Seven power leads leave a drone's electronics box through a notch open to its rim, and this piece closes the upper half of the way round them against splashes. It drops into a slot behind the wall, 95.5 mm long at the rim with ends sloping in by 1°, and 5.8 mm wide at the rim, narrowing to 4.9 mm at 25 mm depth. From the slot's front end at the rim, lead centres lie at 6.25, 18.25, 30.25 and 42.25 mm (4.5 mm leads, 25.65 mm deep), 56.25 mm (4 mm lead, 31.9 mm deep), and 68.25 and 88.25 mm (6.5 mm leads, 23.15 mm deep). A soft lower half fills the slot up to those centres and stands 0.8 mm high until a foam-faced lid presses both down. Leads must lift out with their lugs on. The yearly need is 300.

Lugs can't be threaded through closed holes, so the seal ends on a line through the lead centres and carries only the upper half of each hole. EPDM of 40 Shore A suits wet outdoor use and gives round the leads. With one outline and no cross features, it is cut from 5 mm sheet and needs no mould at 300 a year.

The holes are 0.5 mm smaller than their leads: 4, 3.5 and 6 mm. The parting line runs level for 0.5 mm beyond each side of a lead, then slopes to the next height, so every hole is split at its middle. At the rim the piece is 95.9 mm long, 0.2 mm over the slot at each end, and its ends follow the 1° slope. Its 5 mm thickness enters the 5.8 mm mouth freely. The top is flat and level with the rim; the tall lower half lifts it into the lid's foam.

CAD program (build123d, mm):

```python
"""Right lead seal, drawn where it sits along and up the drone: the sketch's x is the drone's y, toward the nose, and its y is the drone's z, upward.

The slot's front end at the rim is at x = -20.75, y = 329.9, and the leads follow from it toward -x. The thickness runs outward from z = 0.
"""

import math
from build123d import *

ARM_Z = 308
DECK_GAP = 42
PLATE_T = 3
DECK_Z, ROOF_Z = ARM_Z - DECK_GAP / 2, ARM_Z + DECK_GAP / 2
TOP_Z = ROOF_Z + PLATE_T
BATTERY_LEAD_D = 6.5
BOX_FLOOR = 1.6
BOX_DRAFT = 1
FOAM_SEATED = 2.1
SEAL_T = 5
SEAL_MARGIN = 4
SEAL_SQUEEZE = 0.2
SEAL_PRESS = 0.8
SEAL_GRIP = 0.5
BOX_Z, BOX_TOP = DECK_Z + BOX_FLOOR, TOP_Z - FOAM_SEATED
BOARD_Y = -65
BOARD_T = 2.8
BOARD_STAND = 5.2
BOARD_Z = DECK_Z + BOARD_STAND
TERMINALS = {  # thread, width, height, the lead's diameter, the lug's length, solder pins along a side
    "Motor": (4, 11, 6.5, 4.5, 19, 3), "Motor minus": (5, 11, 6.5, 4.5, 19, 3), "Battery": (5, 16, 8, BATTERY_LEAD_D, 24, 6)}
MOTOR_POLES, BATTERY_POLES = {1: ((28, 38), (14, 26)), -1: ((28, 14), (14, 2))}, ((8, -24), (-2, -44))  # plus, minus; 1 for the front motors
SMALL_SOCKET_Y = (-12, -28)
SIGNAL_Y = -124
SIGNAL_Z = 320.5
SIGNAL_PITCH = 6
SIGNAL_D = 3
COAX_D = 2.5


def tand(angle):
    return math.tan(math.radians(angle))


SIDES = (-1, 1)


def rounded(corners, radius):
    """A face through the corners, each rounded by its own third number or by radius."""
    with BuildSketch() as outline:
        with BuildLine():
            Polyline([c[:2] for c in corners], close=True)
        make_face()
        for c in corners:
            if r := c[2] if len(c) > 2 else radius:
                fillet(outline.vertices().sort_by_distance((*c[:2], 0))[0], r)
    face = outline.face()
    return face if face.normal_at().Z > 0 else -face


def lead_z(kind):
    """The height of a heavy lead where it leaves its lug."""
    _, _, height, d, *_ = TERMINALS[kind]
    return BOARD_Z + BOARD_T + height + d / 2 + 0.5


def signal_y(k):
    return SIGNAL_Y - k * SIGNAL_PITCH


SMALL_LEAD_D, SMALL_LEAD_Z = 4, BOARD_Z + BOARD_T + 3
MOTOR_LEADS = [(BOARD_Y + y, lead_z("Motor"), TERMINALS["Motor"][3]) for poles in MOTOR_POLES.values() for _, y in poles] + [(BOARD_Y + SMALL_SOCKET_Y[0], SMALL_LEAD_Z, SMALL_LEAD_D)]
SEALS = {  # the sides of the box that have the seal and its bed, and the leads (y, z, diameter) between the two
    "Left lead": ((-1,), MOTOR_LEADS), "Right lead": ((1,), MOTOR_LEADS + [(BOARD_Y + y, lead_z("Battery"), BATTERY_LEAD_D) for _, y in BATTERY_POLES]),
    "Signal": (SIDES, [(signal_y(k), SIGNAL_Z, SIGNAL_D if k < 5 else COAX_D) for k in range(6)])}


def seal_ends(name, margin):
    """The two places along the box that lie so far outside a seal's leads."""
    leads = SEALS[name][1]
    return min(y - d / 2 for y, _, d in leads) - margin, max(y + d / 2 for y, _, d in leads) + margin


def seal_outline(name, margin, bottom, radius=0):
    """A wedge in the box's side from the rim down to bottom, so far outside a seal's leads."""
    (y0, y1), taper = seal_ends(name, margin), (BOX_TOP - bottom) * tand(BOX_DRAFT)
    return rounded([(y0, BOX_TOP, 0), (y0 + taper, bottom), (y1 - taper, bottom), (y1, BOX_TOP, 0)], radius)


name = "Right lead"
mode = Mode.SUBTRACT

leads, (y0, y1), bottom = sorted(SEALS[name][1]), seal_ends(name, 2 * SEAL_MARGIN), BOX_Z - SEAL_PRESS
parting = [(y + k * (d + 1) / 2, z) for y, z, d in leads for k in SIDES]
with BuildPart() as half:
    with BuildSketch():
        add(seal_outline(name, SEAL_MARGIN + SEAL_SQUEEZE, bottom))
        add(rounded([(y0, DECK_Z), (y0, parting[0][1]), *parting, (y1, parting[-1][1]), (y1, DECK_Z)], 0), mode=mode)
        for y, z, d in leads:
            with Locations((y, z)):
                Circle((d - SEAL_GRIP) / 2, mode=Mode.SUBTRACT)
    extrude(amount=SEAL_T)

result = half.part
```
